A toy gearbox has a hexagonal centre shaft, but one gear must run free on it and the case needs a round journal. This part gives the shaft a round surface. Positions are from the car's middle, left positive.
- Shaft: drawn steel bar, 3 mm across flats, 3.46 mm across corners. The part is pressed on in the factory, must stay put and turns with the bar.
- Free gear: acetal, bore 5.12 mm, from -1.6 to 7.5, turning about 350 rpm faster than the shaft.
- A loose bush of 5.2 mm bore lies between that gear and the case.
- Case bearing: ABS, bore 5.07 mm, starting at -10.
- A gear fixed to the shaft closes the left end at 7.6; a hinge flange lies at -15.4.
- Radial load under 10 N. Yearly need: 100,000.

Gear and case both ask for a 5 mm journal on a hexagon, which leaves a wall of only 0.75 mm over a long bore. I turn it from C360 brass: it cuts cleanly, runs true and slides well against acetal and ABS. It is 22.5 mm long, from the fixed gear at 7.6 to -14.9, so it reaches 4.9 mm into the case bearing and stops short of the hinge.

Pressing the whole length over the bar's corners would take much force and could push the tube off line. Most of the bore is therefore reamed to 3.5 mm, which just passes the 3.46 mm corners and guides the bar. Only the last 4 mm is 3.3 mm, and there the corners cut in and hold. A chamfer at the wide end starts the bar, and both outer edges are broken by 0.3 mm so that gear and bush slip on.

CAD program (CadQuery, mm):

```python
"""Sleeve. Z = 0 is its right end, at -14.9 from the car's middle, and Z points left. It goes onto the bar with its top end first."""

import cadquery as cq

LEAD_IN = 0.3
SLEEVE_D = 5
SLEEVE_L = 22.5
SLEEVE_GUIDE, SLEEVE_BORE, SLEEVE_LAND, BORE_CHAMFER = 3.5, 3.3, 4, 0.2

result = (
    cq.Workplane("XY")
    .circle(SLEEVE_D / 2)
    .extrude(SLEEVE_L)
    .edges("%CIRCLE")
    .chamfer(LEAD_IN)
    .faces(">Z")
    .workplane()
    .cboreHole(SLEEVE_BORE, SLEEVE_GUIDE, SLEEVE_L - SLEEVE_LAND)
    .faces(">Z")
    .edges(cq.selectors.RadiusNthSelector(0))
    .chamfer(BORE_CHAMFER)
)
```
